Under a small robot, four AA cells lie across an open holder, and a removable strap must keep them in through knocks and also stop the robot tipping backwards, carrying up to 4 N on the ground about 28 mm behind the axle. From the ground under the axle (x left, y rearward, z up, mm), the cells' undersides are at z 2.9 between y −39.7 and 19.7, and the holder's underside is at z 2.8 with its front at y −41.5; a slot from x −7.4 to 3.4 and y −44.5 to −41 passes up through the floor plate, whose top is at z 20.8 and forward of y −41.7 curves up into a lip with a 1.25 inside radius, and behind, a 16 mm wide upright face at y 29 has an M3 thread at z 12. Users change cells with one screwdriver, the cells must not be shorted, and 500 straps are needed yearly.

One screw is enough if the front end hooks in. A 6 mm neck goes up through the slot, and its head reaches 4 mm to one side. Sliding the strap 4 mm puts the head over the plate, and the rear screw stops it sliding back. The head sits 1 mm above the flat plate, because under its front edge the curve into the lip has already risen 0.31 mm. At 0.35 mm above the plate, only 0.04 mm would be left in bare steel, and powder coat adds about 0.07 mm to each face, so the head would rub or jam on the curve. At 1 mm, 0.69 mm is left in bare steel and about 0.5 mm once both are coated. The front end can sink about 0.7 mm at most, which still leaves 1.2 mm to the ground.

The strap is 0.76 mm S235, laser-cut 16 mm wide and bent three times. Thin sheet matters here: its upper face is at z 2.7, 0.2 mm under the cells, and 1.9 mm still remains to the ground. Powder coat insulates it from the cells.

Just behind the last cell it slopes down at 10° to z 0.5, then turns up to the screw. The rounded heel touches the ground 28 mm behind the axle when the robot tips back.

The model, in FreeCAD:

```python
"""Cell strap. Its hook goes up through the floor and slides to the left over it; one screw behind then locks it. It is drawn in the robot's frame"""

import math
import FreeCAD as App
import Part
from FreeCAD import Vector

M3_CLEAR = 3.4
SHEET_T = 1.52
FLOOR_Z = 19.3
FLOOR_TOP = FLOOR_Z + SHEET_T
CORNER_R = 1
ROUND_R = 2
TAB_Y = 29
TAB_HALF = 8
HOLDER_L = 63
HOLDER_FLOOR = 1.9
HOLDER_Y = -10
CELL_BED_D = 14.7
CELL_DROP = HOLDER_FLOOR + CELL_BED_D / 2
STRAP_T, STRAP_HALF = 0.76, TAB_HALF
STRAP_BEND_R = STRAP_T
STRAP_Y = HOLDER_Y - HOLDER_L / 2 - 0.3  # the front leg's inner face
STRAP_Z = FLOOR_Z - CELL_DROP - CELL_BED_D / 2  # the face under the cells
STRAP_SHOULDER, STRAP_SCREW_Z, STRAP_END = 18, 12, 16.5
HOOK_HALF, HOOK_REACH, HOOK_H, HOOK_Z = 3, 4, 3.5, FLOOR_TOP + 1  # the head clears the floor's curve into the lip
SKID_GAP, SKID_SLOPE = 0.5, 10


def strap_line():
    """The corners of the cell strap's centre line as (y, z), from the hook under the cells and over the skid to the rear end."""
    front, rear, bed = STRAP_Y - STRAP_T / 2, TAB_Y + STRAP_T / 2, STRAP_Z - STRAP_T / 2
    heel = SKID_GAP + STRAP_T + STRAP_BEND_R - (STRAP_BEND_R + STRAP_T / 2) * math.tan(math.radians(90 + SKID_SLOPE) / 2)
    return [(front, HOOK_Z + HOOK_H), (front, bed), (rear - (bed - heel) / math.tan(math.radians(SKID_SLOPE)), bed), (rear, heel), (rear, STRAP_END)]


def rounded_face(corners):
    """A flat face from its corners as (point, radius); a radius of 0 leaves the corner sharp."""
    paths = []
    for i, (p, r) in enumerate(corners):
        if r == 0:
            paths.append([p])
            continue
        u = (corners[i - 1][0] - p).normalize()
        v = (corners[(i + 1) % len(corners)][0] - p).normalize()
        half = u.getAngle(v) / 2
        setback = r / math.tan(half)
        middle = p + (u + v).normalize() * (r / math.sin(half) - r)
        paths.append([p + u * setback, middle, p + v * setback])
    edges = []
    for i, path in enumerate(paths):
        edges.append(Part.LineSegment(paths[i - 1][-1], path[0]).toShape())
        if len(path) == 3:
            edges.append(Part.Arc(*path).toShape())
    return Part.Face(Part.Wire(edges))


def strap_profile():
    """The strap's section, STRAP_T thick about its centre line, at its low x side."""
    x_axis = Vector(1, 0, 0)
    points = [Vector(-STRAP_HALF, y, z) for y, z in strap_line()]
    ways = [(b - a).normalize() for a, b in zip(points, points[1:])]
    left, right = [], []
    for p, u, v in zip(points, ways[:1] + ways, ways + ways[-1:]):
        mitre = x_axis.cross(u + v) * (STRAP_T / 2 / (1 + u.dot(v)))
        turn = x_axis.dot(u.cross(v))
        if abs(turn) < 1e-6:  # an end of the strap
            left_r, right_r = 0, 0
        elif turn > 0:
            left_r, right_r = STRAP_BEND_R, STRAP_BEND_R + STRAP_T
        else:
            left_r, right_r = STRAP_BEND_R + STRAP_T, STRAP_BEND_R
        left.append((p + mitre, left_r))
        right.append((p - mitre, right_r))
    return rounded_face(left + right[::-1])


strap = strap_profile().extrude(Vector(2 * STRAP_HALF, 0, 0))
strap = strap.makeFillet(ROUND_R, [e for e in strap.Edges if abs(e.CenterOfMass.z - STRAP_END) < 0.01 and e.Length < 2 * STRAP_T])

tip, top = HOOK_HALF + HOOK_REACH, HOOK_Z + HOOK_H
outline = [(-STRAP_HALF, 0, 0), (STRAP_HALF, 0, 0), (STRAP_HALF, STRAP_SHOULDER, CORNER_R), (HOOK_HALF, STRAP_SHOULDER, 0), (HOOK_HALF, HOOK_Z, 0),
           (tip, HOOK_Z, CORNER_R), (tip, top, CORNER_R), (-HOOK_HALF, top, CORNER_R), (-HOOK_HALF, STRAP_SHOULDER, CORNER_R),
           (-STRAP_HALF, STRAP_SHOULDER, CORNER_R)]  # x, z and corner radius
outline = rounded_face([(Vector(x, -HOLDER_L, z), r) for x, z, r in outline])
strap = strap.common(outline.extrude(Vector(0, 2 * HOLDER_L, 0)))

strap = strap.cut(Part.makeCylinder(M3_CLEAR / 2, STRAP_T, Vector(0, TAB_Y, STRAP_SCREW_Z), Vector(0, 1, 0)))

result = strap.removeSplitter()
Part.show(result)
```
